A 9.53 mm stainless water tube lies half sunk in a groove on the underside of a pump's base, bedded in epoxy. Something has to press it into the groove while the epoxy sets and hold it there afterwards. The tube's crest stands 4.63 mm proud of the base's flat face, and beside the groove, 10 mm from the tube's centre line, is an M4 thread 10 mm deep. On the tube's far side a wall can stand as near as 8 mm to that line. The place is dry and reaches about 50 °C. Nine go on each pump: 3,600 a year.

One screw beside the tube has to push on the tube, so the piece works as a lever. A heel stands on the base 4 to 6.5 mm behind the screw, and a flat toe lies on the tube's crest 10 mm in front of it. Roughly a third of the screw's force reaches the tube. Between heel and toe the underside is relieved by 0.5 mm, so the piece can't rest on its middle and leave the tube loose.

The toe ends 4 mm past the tube's centre line, clear of the wall. A toe 2.9 mm thick would be too thin for the 2 N m that a stainless M4 screw usually gets: that would put over 250 MPa into the toe's root, and 6063-T6 yields at 170. So the piece is 9.5 mm thick, which leaves 4.87 mm for the toe. The 2 N m give about 2,500 N in the screw and at most 985 N on the tube, 5 mm from the root: 985 × 5 / (12 × 4.87² / 6) = 104 MPa. The section through the counterbore is stressed most, with about 143 MPa.

The section is the same all the way through, so 3,600 a year come from extruded 6063-T6 bar, sawn into 12 mm lengths. Each then needs only a 4.5 mm hole and a counterbore 6 mm deep, which sinks the screw's head to 3.5 mm from the base, so that an M4x10 screw reaches 6.5 mm into the thread.

The model, in FreeCAD:

```python
"""Tube clamp. Stands on its heel, so that the screw draws its toe onto the tube.

Drawn upside down: z = 0 on the base's flat face, and +z points down, away from the base.
The screw's axis is the z axis; the tube runs along y, with its centre line at x = 10.
"""

import FreeCAD as App
import Part
from FreeCAD import Vector

TUBE_D = 9.53
BED_R = 4.9
SUNK = BED_R - TUBE_D / 2
CLAMP_T = 9.5  # leaves a toe of 4.87, which bears the screw's usual 2 N m
CLAMP_W = 12
CLAMP_SINK = 6


def drill(shape, places, d, depth):
    """Holes that run down the -z of each place."""
    return shape.cut([Part.makeCylinder(d / 2, depth, p - Vector(0, 0, depth)) for p in places])


toe = TUBE_D / 2 - SUNK
profile = [(-6.5, 0), (-4, 0), (-4, 0.5), (5, 0.5), (5, toe), (14, toe), (14, CLAMP_T), (-6.5, CLAMP_T)]
points = [Vector(x, -CLAMP_W / 2, z) for x, z in profile]
piece = Part.Face(Part.makePolygon(points + points[:1])).extrude(Vector(0, CLAMP_W, 0))
piece = drill(piece, [Vector(0, 0, CLAMP_T)], 4.5, CLAMP_T)
piece = drill(piece, [Vector(0, 0, CLAMP_T)], 7.5, CLAMP_SINK)

result = piece
Part.show(result)
```
